- Single leg between the twin wheels of a steered unit, 120 a year. Datum: the axle's centre, 175 mm above the floor.
- Above: a round plate, its underside 190 mm up, to which the leg is joined.
- Wheels: 350 mm in diameter, inner faces 50 mm either side of the leg's middle plane.
- Axle: 90 mm, fixed in the leg. It has a 9 mm collar against one side, and its circlip sits against the other.
- Access: bolts over the plate are reached from below through two 30 mm holes, 87.5 mm fore and aft of the centre. Bolt and driver must pass the leg.
- Load: 107 kN up. On a bad floor one wheel takes it all, 115 mm off the middle plane.
- At least 60 mm free above the floor.

Between the wheels there is 100 mm. The collar needs 9 mm and some air, so the leg is 80 mm thick, with 10 mm left on each side.

One wheel carrying everything bends the leg sideways with 107 kN × 115 mm = 12.3 kN m. Just above the axle's bore the leg is about 177 mm wide, and bending there gives some 66 MPa, with 8 MPa of compression on top. S355 has plenty in hand.

The leg widens to 200 mm at the plate, so it stands in the way of the bolts. A 30 mm wide groove down each edge, with its floor 72.5 mm from the centre, lets bolt and driver through. It still leaves 27.5 mm of metal beside the bore.

Such thick plate is flame-cut, then the grooves are milled. The 90 mm bore follows after welding, so it is true to the finished fork. The rounded foot ends 90 mm above the floor.

CAD program (CadQuery, mm):

```python
"""Fork leg. It stands between the twin wheels, which roll round each other as it steers; its origin is their axle.
A groove down each edge leads bolt and driver to the plate's access hole."""

import cadquery as cq

IDLER_D = 350
IDLER_Z = IDLER_D / 2
LEG_T, LEG_W, LEG_R = 80, 200, 85
FORK_Z = 365
ACCESS_D = 30  # for an M16 cap screw and its bit socket
SLEW_BOLTS = 175
AXLE_D = 90


def mirrored(half):
    """A whole outline from its right half."""
    return [*half, *[(-x, y) for x, y in reversed(half)]]


LEG_H, GROOVE_FLOOR = FORK_Z - IDLER_Z, (SLEW_BOLTS - ACCESS_D) / 2

outline = mirrored([(LEG_R, -LEG_R), (LEG_R, 0), (LEG_W / 2, LEG_H)])
groove_x = GROOVE_FLOOR + LEG_R / 2
grooves = (
    cq.Workplane("XY")
    .pushPoints([(groove_x, 0), (-groove_x, 0)])
    .box(LEG_R, 2 * FORK_Z, ACCESS_D)
)

result = (
    cq.Workplane("XY")
    .polyline(outline)
    .close()
    .extrude(LEG_T / 2, both=True)
    .edges("|Z")
    .edges("<Y")
    .fillet(70)
    .faces(">Z")
    .workplane(origin=(0, 0, 0))
    .hole(AXLE_D)
    .cut(grooves)
    .edges(cq.selectors.RadiusNthSelector(0))
    .chamfer(1)
)
```
